In a planetary roller screw, eight rollers must keep step with the central screw. A gear at each end of the screw does this; please design it. Datum: the screw's end face.

Each roller has 11 teeth of module 0.3, 20 degree pressure angle and +0.3 profile shift. They are 5 mm long from the datum, with tips at 2.0 mm radius, on an orbit of 8.25 mm radius. The ratio must be 4 to 1.

Beyond the teeth, a bronze ring that spaces the rollers, 12 mm bore and 3 mm wide, turns on the gear at 3,000 rpm. It needs a little end float before the clamping washer. Everything sits on a 7.97 mm rod with a 2 mm key that stands 0.8 mm proud of an 8 mm circle. The key must fix the teeth's phase.

The rollers carry the thrust, so the teeth only see phasing forces, in grease. 3,000 a year.

Four to one against 11 teeth gives 44. The rollers' +0.3 shift reduces undercut on so few teeth; I give the gear -0.3, which keeps the 8.25 mm centre distance. Its tip diameter is then 13.62 mm, with 0.07 mm of clearance to the rollers' roots.

Teeth and hub are one piece. The hub is 11.92 mm across, so the bronze ring runs on it with 0.08 mm of play. It stands 3.3 mm beyond the teeth, which leaves the 3 mm ring 0.15 mm of float each side while the washer clamps on the hub.

The ring slides at about 1.9 m/s, so the hub needs a hard surface over a tough core. I use 16MnCr5: turned, broached, hobbed and case-hardened, then ground in the bore and on the hub.

One tooth stands on the keyway's centre line, which sets the phase. Over the keyway's corners, 1.0 mm of steel remains under the tooth roots and 0.9 mm in the hub.

The part in CadQuery (millimetres):

```python
"""Timing gear."""

import math
import cadquery as cq

EDGE_BREAK = 0.3
STARTS = 4
MODULE = 0.3  # the finest hob
ROLLER_TEETH = 11
GEAR_TEETH = ROLLER_TEETH * STARTS
PRESSURE_ANGLE, SHIFT, BACKLASH = 20, 0.3, 0.03
SCREW_R = MODULE * GEAR_TEETH / 2
GEAR_WIDTH = 5
GEAR_TIP_R = SCREW_R + MODULE * (1 - SHIFT)
CARRIER_BORE = 12
CARRIER_WIDTH = 3
CARRIER_FLOAT = 0.15
HUB_D = CARRIER_BORE - 0.08
GEAR_LENGTH = GEAR_WIDTH + CARRIER_WIDTH + 2 * CARRIER_FLOAT
KEYWAY_WIDTH = 2.02
KEYWAY_TOP = 5
TAIL_BORE = 8


def tooth_gaps(teeth, shift, width):
    """The gaps of an involute gear that has a tooth on +X."""
    pitch_r, angle = MODULE * teeth / 2, math.radians(PRESSURE_ANGLE)
    base, root, top = pitch_r * math.cos(angle), pitch_r + MODULE * (shift - 1.25), pitch_r + MODULE * (shift + 1.05)
    middle = (base + top) / 2

    def flank(r, side):
        roll = math.acos(min(1, base / r))
        half = (MODULE * (math.pi / 2 - 2 * shift * math.tan(angle)) + BACKLASH) / (2 * pitch_r) + math.tan(roll) - roll - math.tan(angle) + angle
        return r * math.cos(half), side * r * math.sin(half)

    gap = (
        cq.Workplane("XY")
        .moveTo(*flank(root, -1))
        .lineTo(*flank(base, -1))
        .threePointArc(flank(middle, -1), flank(top, -1))
        .lineTo(top + MODULE, 0)
        .lineTo(*flank(top, 1))
        .threePointArc(flank(middle, 1), flank(base, 1))
        .lineTo(*flank(root, 1))
        .close()
        .extrude(width)
        .val()
    )
    return (
        cq.Workplane("XY")
        .polarArray(0, 180 / teeth, 360, teeth)
        .eachpoint(lambda loc: gap.moved(loc))
    )


# a DIN 6885 keyway on +X
keyway = cq.Workplane("XY").box(KEYWAY_TOP, KEYWAY_WIDTH, GEAR_LENGTH, centered=(False, True, False))

gear = (
    cq.Workplane("XY")
    .circle(GEAR_TIP_R)
    .extrude(GEAR_WIDTH)
    .union(cq.Workplane("XY").circle(HUB_D / 2).extrude(GEAR_LENGTH))
    .cut(cq.Workplane("XY").circle(TAIL_BORE / 2).extrude(GEAR_LENGTH))
    .faces(">Z")
    .edges()
    .chamfer(EDGE_BREAK)
    .cut(keyway)
    .cut(tooth_gaps(GEAR_TEETH, -SHIFT, GEAR_WIDTH))
)

result = gear
```
